- Stationary half of a helium rotary valve. It must stay pressed on the rotor and follow its own wear for a year. Distances run back from the rotor's face.
- Rotor: hardened steel, 120 rpm. It takes supply gas at its 8 mm centre. Its two recesses, 6 mm wide on an 11 mm radius, span 81° between end centres; each must connect the cylinder for 150°.
- Stepped bore around this part: 36 mm from 2 to 17, 35 mm from 18.5 to 25.2, 29 mm from 28.7 to a stop at 37. A groove from 25.2 to 27.2 is vented to return pressure.
- Cylinder passage: 8 mm, at 12.5, straight below.
- Timing pin: 4 mm, at 12.5, from above, its tip 10.4 mm off axis.
- Spring: 17 mm outside, between 21 and 49, 170 N.
- Supply of 22 bar behind, return of 7 bar around the rotor.
- Dry helium, 5 to 40 °C, no lubricant.
- Quantity: 300 yearly.

Bearing-grade PEEK, filled with carbon and PTFE, can run dry on hardened steel. The part is turned, drilled and milled, and its face is lapped last.

Gas pressure holds it on the rotor, but over 36 mm it would press with 1.5 MPa × 1,018 mm² = 1,530 N. The back is therefore stepped down to 29 mm, which gives 990 N before the gas in the face pushes back. On the ring between the 36 and 35 mm steps, cylinder pressure adds at most 84 N.

Each step is 0.1 mm under its bore and carries a 2 mm O-ring, squeezed only 15% so that it slides.

A 7 mm port on the 11 mm radius meets each recess for 81 + 2 × 34 = 150°. Its side outlet sits 1 mm behind the cylinder passage when new and 1.5 mm in front when worn out.

The nose has 2.5 mm to wear away; I estimate 1.3 mm in 10,000 hours, to be tested. The pin's slot is 7.9 mm long, enough for that wear and 1 mm of float backward.

The model, in FreeCAD:

```python
"""Valve stator. Z runs back from the rotor's face, and +Y is up; only GAS_X and FACE_X count from the cylinder's axis."""

import FreeCAD as App
import Part
from FreeCAD import Vector

EDGE = 0.5
GLAND_W = 2.7
GLAND_SLIDING = 1.7
GAS_X = 35.5
FACE_X = 23
FACE_D = 35
WEAR = 2.5
PORT_R = 11
PORT_D = 7
INLET_D = 8
STATOR_D, WAIST_D, PISTON_D = 36, 35, 29  # three sealed steps; the supply presses on the last only
WAIST_Z, PISTON_Z, STATOR_L, OUTLET_Z, PORT_L = 9, 25.5, 36, 13.5, 17.5
DOWEL_D = 4
DOWEL_R = 10.4
SPRING_D = 17
SPRING_Z = 21
STATOR_FLOAT = 1
STATOR = [(INLET_D, 0), (FACE_D, 0), (FACE_D, WEAR), (STATOR_D - 0.1, WEAR), (STATOR_D - 0.1, WAIST_Z), (WAIST_D - 0.1, WAIST_Z), (WAIST_D - 0.1, PISTON_Z, 0.3),
          (PISTON_D - 0.1, PISTON_Z), (PISTON_D - 0.1, STATOR_L, EDGE), (SPRING_D + 1, STATOR_L), (SPRING_D + 1, SPRING_Z), (INLET_D, SPRING_Z)]
STATOR_GLANDS = [(d - 2 * GLAND_SLIDING, z, z + GLAND_W) for d, z in ((STATOR_D, 4.7), (WAIST_D, 21.2), (PISTON_D, 31.5))]
DOWEL_SLOT_L, DOWEL_SLOT_W, DOWEL_SLOT_Z = DOWEL_D + WEAR + STATOR_FLOAT + 0.4, DOWEL_D + 0.1, GAS_X - FACE_X + (WEAR - STATOR_FLOAT - 0.4) / 2


def chamfered(outline):
    """The corners of a half section in the XZ plane, with its chamfers cut."""
    points, corners = [Vector(p[0] / 2, 0, p[1]) for p in outline], []
    for k, p in enumerate(points):
        sides = (points[k - 1], points[(k + 1) % len(points)])
        corners += [p + (q - p).normalize() * outline[k][2] for q in sides] if len(outline[k]) > 2 else [p]
    return corners


def turned(outline):
    corners = chamfered(outline)
    face = Part.Face(Part.makePolygon(corners + corners[:1]))
    return face.revolve(Vector(0, 0, 0), Vector(0, 0, 1), 360)


def grooved(shape, *grooves, open_to=200):
    for d, low, high in grooves:
        shape = shape.cut(turned([(d, low), (open_to, low), (open_to, high), (d, high)]))
    return shape


def drilled(shape, d, start, way, depth):
    return shape.cut(Part.makeCylinder(d / 2, depth, start, way))


def slot(length, width, centre, depth):
    """A slot with round ends, long in z, cut along +y from its centre."""
    r, h = width / 2, (length - width) / 2
    a, b = centre + Vector(r, 0, -h), centre + Vector(r, 0, h)
    c, d = centre + Vector(-r, 0, h), centre + Vector(-r, 0, -h)
    wire = Part.Wire([
        Part.LineSegment(a, b).toShape(),
        Part.Arc(b, centre + Vector(0, 0, h + r), c).toShape(),
        Part.LineSegment(c, d).toShape(),
        Part.Arc(d, centre + Vector(0, 0, -h - r), a).toShape(),
    ])
    return Part.Face(wire).extrude(Vector(0, depth, 0))


stator = turned(STATOR)
stator = grooved(stator, *STATOR_GLANDS)
port = turned([(0, 0), (PORT_D, 0), (PORT_D, PORT_L), (0, PORT_L + 0.3 * PORT_D)])
stator = stator.cut(port.translated(Vector(0, -PORT_R, 0)))
stator = drilled(stator, PORT_D - 0.2, Vector(0, -PORT_R, OUTLET_Z), Vector(0, -1, 0), STATOR_D / 2)
stator = stator.cut(slot(DOWEL_SLOT_L, DOWEL_SLOT_W, Vector(0, DOWEL_R, DOWEL_SLOT_Z), STATOR_D / 2))

result = stator
Part.show(result)
```
